Two soft blades on a robot vacuum's floor roller sweep dirt into the suction mouth. Each robot has two, so 600,000 are needed a year.

Take the roller's axis and the middle of its length as datum. Each blade is glued in a straight slot in the roller's core. The slot is 1.5 mm wide and 150 mm long; its bottom is 7.2 mm from the axis and its mouth 11 mm. The hard floor is 20 mm from the axis, and the tunnel round the roller has a radius of 21.5 mm. The roller floats, and its tunnel and guard move with it: from this height it can sink 3.5 mm or rise 1.7 mm.

Two fixed bars of the guard cross the blades' path, 26.5 mm to each side of the middle. They are 1.5 mm wide and lie between 12 and 14.5 mm from the axis.

The roller turns at 1,200 rpm with up to 0.15 N m. Blades must not scrape or mark floors, and they meet grit, hair and damp.

A flat strip does the whole job, so the blade is die cut from 1.5 mm EPDM sheet. The sheet's thickness fits the slot, and EPDM stands damp and wear. It must be a grey grade without carbon black, because common black sheet can mark floors. No mould is needed.

The blade is 149.6 mm long, 0.2 mm short of the slot at each end. It reaches from the slot's bottom to 19.5 mm. That is 0.5 mm off a hard floor with the roller at this height. If the floating roller sinks by its full 3.5 mm, the blade overlaps the floor by 3.5 - 0.5 = 3 mm. Its soft free part then bends and wipes the floor, and it also works into a rug's pile. About 8.5 mm stands free of the core and can bend over grit. In a jam the tip carries 0.15 N m / 19.5 mm = 7.7 N. A stone can put all of that on a short piece of the edge. The rubber there folds over and is pulled from the slot's mouth, where the same torque gives 0.15 N m / 11 mm = 13.6 N: on 10 mm of edge, 13.6 N / (10 mm x 1.5 mm) = 0.9 N/mm², where EPDM bears about 7 N/mm².

Two notches, 4 mm wide, let the guard's bars through with 1.25 mm on each side. They end 11.6 mm from the axis, 0.4 mm short of the bars. Their corners are rounded by 0.8 mm, so that no tear starts there.

CAD program (FreeCAD, mm):

```python
"""Roller blade."""

import FreeCAD as App
import Part
from FreeCAD import Vector

ROLLER_R = 20
ROLLER_Y = (-86, 71)
GUARD_BARS = (-34, 19)
BLADE_ROOT = 7.2
BLADE_THICK = 1.5


def plate(x0, x1, y0, y1, r):
    """A plate of the blade's thickness, centred on z = 0, with its upright edges rounded."""
    box = Part.makeBox(x1 - x0, y1 - y0, BLADE_THICK, Vector(x0, y0, -BLADE_THICK / 2))
    upright = [e for e in box.Edges if e.BoundBox.ZLength > BLADE_THICK / 2]
    return box.makeFillet(r, upright)


ROLLER_HALF, ROLLER_MID = (ROLLER_Y[1] - ROLLER_Y[0]) / 2, sum(ROLLER_Y) / 2

end = ROLLER_HALF - 3.7
notches = [plate(y - ROLLER_MID - 2, y - ROLLER_MID + 2, 11.6, ROLLER_R + 1, 0.8) for y in GUARD_BARS]
blade = plate(-end, end, BLADE_ROOT, ROLLER_R - 0.5, 0.8).cut(notches)

result = blade
Part.show(result)
```
